- Holds the swinging dog that stops a robot's turntable after half a turn to either side.
- Datum: the dog's pivot axis, with z = 0 at the height of the base's top face. The turntable's axis lies at x = -320.
- Base: M16 threads at x = -38, y = ±15; hardened 16 mm dowels at x = -38, y = ±46, standing 16 mm deep in the base and up to 16 out of it. The base's face ends at x = -22.
- Dog: plate 25 mm thick and 24 wide, with a 36 mm eye. Its underside runs at z = 56. It swings 24.5° each way on a 16 mm shoulder screw with an M12 thread.
- A striker on the turntable sweeps past inside x = -68 and hits the dog's nose at x = -81, sideways: 32 kN in service, about 95 kN once in a runaway.
- Room: 110 long, 130 wide, 95 high.
- 120 a year.

A pivot pin alone shouldn't take the blow, so the block must back up the dog near its nose. I mill a slot 52 mm wide and 30 deep into the top. From x = -28 its walls flare at the dog's own end angle. At either end of the swing the dog's flank lies flat on a wall as far forward as x = -55, 13 mm short of the striker's path.

The block is C45, 97 x 120 x 86 mm, milled from a sawn piece in two set-ups. In a runaway the worse dowel carries about 65 kN: half the push, and a couple of 95 x 43 / 92 = 44 kN across it. That is 320 MPa of shear, bearable for a hardened pin.

The push also tips the block. Two M16 at 103 kN, 45 and 75 mm from its edge, hold 12.4 kN m against 95 x 0.081 = 7.7. Their heads are sunk 2 mm under the slot's floor, so the dog swings over them. The pivot's shoulder is let 13 mm into the floor.

The part in CadQuery (millimetres):

```python
"""Stop block. Stands on z = 0 with the dog's pivot at the origin. The slot's flared walls limit the dog's swing, and back it up to its head."""

import math

import cadquery as cq

PLAY = 0.04
METRIC = {3: (0.5, 3.4, 6.5), 4: (0.7, 4.5, 8), 5: (0.8, 5.5, 10), 6: (1, 6.6, 11), 8: (1.25, 9, 15), 10: (1.5, 11, 18), 12: (1.75, 13.5, 20), 16: (2, 17.5, 26)}
TAP_DRILL = {3: 2.5, 4: 3.3, 5: 4.2, 6: 5, 8: 6.8, 10: 8.5, 12: 10.2, 16: 14}
REAMED = 0.2, 0.5  # what a reamer takes, up to 13 mm and above
BLOCK_X0, BLOCK_X1, BLOCK_W, BLOCK_H, BLOCK_CORNER, BLOCK_SLOT, BLOCK_SLOT_H = 265, 362, 120, 86, 8, 52, 30
BLOCK_SCREW_X = 282
BLOCK_SCREW_Y = 15
BLOCK_DOWEL_Y = 46
BLOCK_GRIP = 38
DOG_PIVOT = 320
DOG_NOSE = 225
DOG_W = 24
DOG_SWING = 24.5
DOG_PIN = 16
DOG_PIN_SUNK = 13
DOG_THREAD = (12, 18)
STOP_DOWEL, STOP_DOWEL_DEEP = 16, 15  # two under the block and one over the striker take the blow; the ends of two reamed holes shut each in by its chamfers


def turned(points):
    """A solid of revolution about the z axis, from its half section (radius, height)."""
    return cq.Workplane("XZ").polyline(points).close().revolve(360, (0, 0), (0, 1))


BLOCK_SCREWS, BLOCK_DOWELS = ([(BLOCK_SCREW_X, way * y) for way in (1, -1)] for y in (BLOCK_SCREW_Y, BLOCK_DOWEL_Y))


def under_reamer(d):
    return round(d) - REAMED[d > 13]


def reamed(d, depth):
    """The half section of a blind reamed hole along +z; the drill goes a little deeper."""
    core, deep = under_reamer(d) / 2, depth + 1
    return [(0, -1), (d / 2, -1), (d / 2, depth), (core, depth), (core, deep), (0, deep + 0.6 * core)]


def tapped(size, depth):
    """The half section of a blind tapped hole along +z; the drill goes three pitches deeper."""
    core, deep = TAP_DRILL[size] / 2, depth + 3 * METRIC[size][0]
    return [(0, -1), (size / 2, -1), (size / 2, depth), (core, depth), (core, deep), (0, deep + 0.6 * core)]


SLOT_FLOOR = BLOCK_H - BLOCK_SLOT_H
STOP_DOWEL_HOLE = STOP_DOWEL + PLAY / 2, STOP_DOWEL_DEEP


def from_pivot(spots):
    return [(x - DOG_PIVOT, y) for x, y in spots]


def slot_flare(way):
    """Two points on the line of the dog's flank at the end of its swing: beside the pivot, and ahead of the block."""
    c, s = math.cos(math.radians(DOG_SWING)), math.sin(math.radians(DOG_SWING))
    return [(x * c + DOG_W / 2 * s, way * (DOG_W / 2 * c - x * s)) for x in (0, DOG_NOSE - DOG_PIVOT)]


floor = cq.Workplane("XY", origin=(0, 0, SLOT_FLOOR))
slot = (
    floor.rect(2 * BLOCK_W, BLOCK_SLOT)
    .extrude(BLOCK_H)
    .union(floor.polyline(slot_flare(1) + slot_flare(-1)[::-1]).close().extrude(BLOCK_H))
)

block = (
    cq.Workplane("XY")
    .box(BLOCK_X1 - BLOCK_X0, BLOCK_W, BLOCK_H, centered=(True, True, False))
    .edges("|Z")
    .fillet(BLOCK_CORNER)
    .translate(((BLOCK_X0 + BLOCK_X1) / 2 - DOG_PIVOT, 0, 0))
    .cut(slot)
    .copyWorkplane(floor)
    .pushPoints(from_pivot(BLOCK_SCREWS))
    .cboreHole(METRIC[16][1], METRIC[16][2], SLOT_FLOOR - BLOCK_GRIP)
    .pushPoints([(0, 0)])
    .hole(DOG_PIN, DOG_PIN_SUNK)
)

dowel_hole = turned(reamed(*STOP_DOWEL_HOLE))
for x, y in from_pivot(BLOCK_DOWELS):
    block = block.cut(dowel_hole.translate((x, y, 0)))

dog_thread = turned(tapped(DOG_THREAD[0], DOG_THREAD[1] + 3)).rotate((0, 0, 0), (1, 0, 0), 180)
block = block.cut(dog_thread.translate((0, 0, SLOT_FLOOR - DOG_PIN_SUNK)))

result = block
```
